Across the robot's belly stands a frame with two pegs on its top edge, 40 mm apart. They taper from 7.45 mm to 7.15 mm at the tip, with slightly proud ribs, and stand 5 mm high; the lowest 1.1 mm of that is a collar 8 mm wide. I'd like a piece that caps them and keeps the frame centred between the side walls, whose inner faces are 70.2 mm apart, 35.1 mm from the middle. It carries no load beyond a child's fingers. Behind it, the motor housings begin 5.1 mm from the pegs' axis. Nothing should stick up where it can catch a finger. It goes on by hand and comes off again, and should be useful in other builds on our 10 mm grid. 30,000 a year.

The pegs set the thickness. They stand 5 mm high and I leave 0.2 mm under the link, so at 4.8 mm their tips finish flush with its top and nothing sticks up.

Seven holes at 10 mm pitch with round ends come to 69.9 mm, which leaves about 0.15 mm to each wall: enough to drop in, and close enough to centre the frame. The second and sixth holes take the pegs, and the other five make it a normal link for other builds. At 9.9 mm wide it clears the motor housings.

It is injection moulded in ABS, in a plain two-plate mould parted at mid-thickness. The 7.5 mm holes taper from both faces and have the usual stepped mouths, so either side can go down. Shallow pockets between the holes leave a 2 mm web.

The part in FreeCAD (millimetres):

```python
"""Flat link. The origin is the first hole's centre, at mid-thickness; the robot's middle is at x = 30, and the pegs are at x = 10 and 50."""

import math
import FreeCAD as App
import Part
from FreeCAD import Vector

PITCH = 10
GAP = 0.2  # between neighbours on the grid
THICK = PITCH - GAP
HALF = THICK / 2
WALL = 1.3
HOLE, MOUTH, MOUTH_DEPTH = 7.5, 8.2, 0.9
DRAFT = 0.6
BORE_DRAFT = 0.8
MOUTH_DRAFT = 2
POCKET_WIDTH, POCKET_TIP, POCKET_FLOOR = 3.3, 1.6, 1  # the three-cornered pockets between holes
FLAT_THICK = 4.8

ORIGIN = Vector(0, 0, 0)
Z_AXIS = Vector(0, 0, 1)


def oval(span, width, height):
    """An oval bar along x from the origin, narrowing by the draft as it rises."""
    base = width / 2
    top = base - slope(height)
    end = Part.makeCone(base, top, height, ORIGIN, Z_AXIS, 180)
    first = end.rotated(ORIGIN, Z_AXIS, 90)
    last = end.rotated(ORIGIN, Z_AXIS, -90).translated(Vector(span, 0, 0))
    section = outline(Vector(0, -base, 0), Vector(0, base, 0), Vector(0, top, height), Vector(0, -top, height))
    middle = Part.Face(section).extrude(Vector(span, 0, 0))
    return middle.multiFuse([first, last]).removeSplitter()


def outline(*points):
    return Part.makePolygon(list(points) + [points[0]])


def turned(*profile):
    """Revolves a profile of (radius, height) about the Z axis."""
    face = Part.Face(outline(*[Vector(r, 0, z) for r, z in profile]))
    return face.revolve(ORIGIN, Z_AXIS, 360)


def slope(length, angle=DRAFT):
    return length * math.tan(math.radians(angle))


def hole_radius(depth):
    """A kit hole's radius at a depth below its face."""
    return HOLE / 2 - slope(depth - MOUTH_DEPTH, BORE_DRAFT)


def kit_hole(depth):
    """A kit hole with its stepped mouth, down from the XY plane."""
    seat = MOUTH / 2 - slope(MOUTH_DEPTH, MOUTH_DRAFT)
    return turned((0, 1), (MOUTH / 2 + slope(1, MOUTH_DRAFT), 1), (seat, -MOUTH_DEPTH), (HOLE / 2, -MOUTH_DEPTH), (hole_radius(depth), -depth), (0, -depth))


def pocket(half):
    """A three-cornered pocket on the +y side, narrowing from the face to its floor."""
    side = HALF - WALL
    inset = slope(half - POCKET_FLOOR, 1)
    tip_angle = math.atan2(POCKET_WIDTH / 2, side - POCKET_TIP)
    floor_side = side - inset
    floor_tip = POCKET_TIP + inset / math.sin(tip_angle)
    floor_x = (floor_side - floor_tip) * math.tan(tip_angle)
    floor = outline(Vector(-floor_x, floor_side, POCKET_FLOOR), Vector(0, floor_tip, POCKET_FLOOR), Vector(floor_x, floor_side, POCKET_FLOOR))
    mouth = outline(Vector(-POCKET_WIDTH / 2, side, half), Vector(0, POCKET_TIP, half), Vector(POCKET_WIDTH / 2, side, half))
    return Part.makeLoft([floor, mouth], True, True)


def holes_and_pockets(count, half):
    """In the upper half of a rod: kit holes, and pockets on both sides between each two neighbours."""
    hole = kit_hole(half + 1)
    tools = [hole.translated(Vector(k * PITCH, 0, half)) for k in range(count)]
    corner = pocket(half)
    for k in range(count - 1):
        for side in (0, 180):
            tools.append(corner.rotated(ORIGIN, Z_AXIS, side).translated(Vector((k + 0.5) * PITCH, 0, 0)))
    return tools


count = 7
thick = FLAT_THICK

piece = oval((count - 1) * PITCH, THICK + 0.1, thick / 2)
piece = piece.cut(holes_and_pockets(count, thick / 2))
piece = piece.fuse(piece.mirror(ORIGIN, Z_AXIS)).removeSplitter()

result = piece
Part.show(result)
```
